- Wall between the greasy lift and the electrics inside a robot's cabinet; 150 needed each year.
- Cabinet: inner side faces at y = ±198.5 mm, deck at z = 130, underside of the roof at z = 1048.5. Below z = 133 the side walls curve outward into their foot flanges.
- It is welded to the side walls.
- Cable bundles cross at y = ±170, z = 230 and 840. Each needs a rubber-lined opening of 28 mm.
- Two limit sensors sit behind the wall at y = -72, z = 190 and 981. A fitter must reach their 17 mm hexagons from the electrics' side, and the openings must close afterwards.
- It carries only its own weight and the cables.

With no load but cables, a flat sheet is enough: 1.5 mm DC01, laser-cut, without bends. The side walls hold it along both edges.

It is 397 mm wide and fills the cabinet from wall to wall. It reaches up to the roof and ends at z = 135, 5 mm above the deck. That keeps its lower corners clear of the curve where the side walls turn outward.

Four 35 mm holes take standard grommets with a 28 mm bore, so no cable touches a cut edge. Two 60 mm holes lie straight in line with the limit sensors. A socket and fingers pass through them, and blind grommets close them against grease and dust.

The part in build123d (millimetres):

```python
"""Partition, drawn flat: x is the cabinet's y, y is its z, and z = 0 is the face toward the electrics."""

from types import SimpleNamespace as Sizes
from build123d import *

DECK_Z = 130
SHEET = 1.5
CAB_TOP = 1050
CAB_HALF = 200
HAND_HOLE = 60
PARTITION_HOLES = [(y, z) for y in (-170, 170) for z in (230, 840)]
GROMMETS = Sizes(partition=(35, 28), bus=(16, 12), riser=(35, 31))  # hole and bore
SENSOR_Y, SENSOR_Z = 72, (190, 981)
UP, DOWN = (Align.CENTER, Align.CENTER, Align.MIN), (Align.CENTER, Align.CENTER, Align.MAX)
CUT = Mode.SUBTRACT


def block(x0, x1, y0, y1, z0, z1, mode=Mode.ADD):
    with Locations(((x0 + x1) / 2, (y0 + y1) / 2, (z0 + z1) / 2)):
        Box(abs(x1 - x0), abs(y1 - y0), abs(z1 - z0), mode=mode)


def pins(places, d, length, mode=Mode.ADD):
    """Cylinders that stand on the places, or reach below them if the length is negative."""
    with Locations(*places):
        Cylinder(d / 2, abs(length), align=UP if length > 0 else DOWN, mode=mode)


HAND_HOLES = [Pos(-SENSOR_Y, z) for z in SENSOR_Z]  # in the partition, to reach the limit sensors


def cut_through(places, d, t=SHEET):
    pins(places, d, -t, CUT)


with BuildPart() as partition:
    block(SHEET - CAB_HALF, CAB_HALF - SHEET, DECK_Z + 5, CAB_TOP - SHEET, -SHEET, 0)
    cut_through([Pos(*hole) for hole in PARTITION_HOLES], GROMMETS.partition[0])
    cut_through(HAND_HOLES, HAND_HOLE)

result = partition.part
```
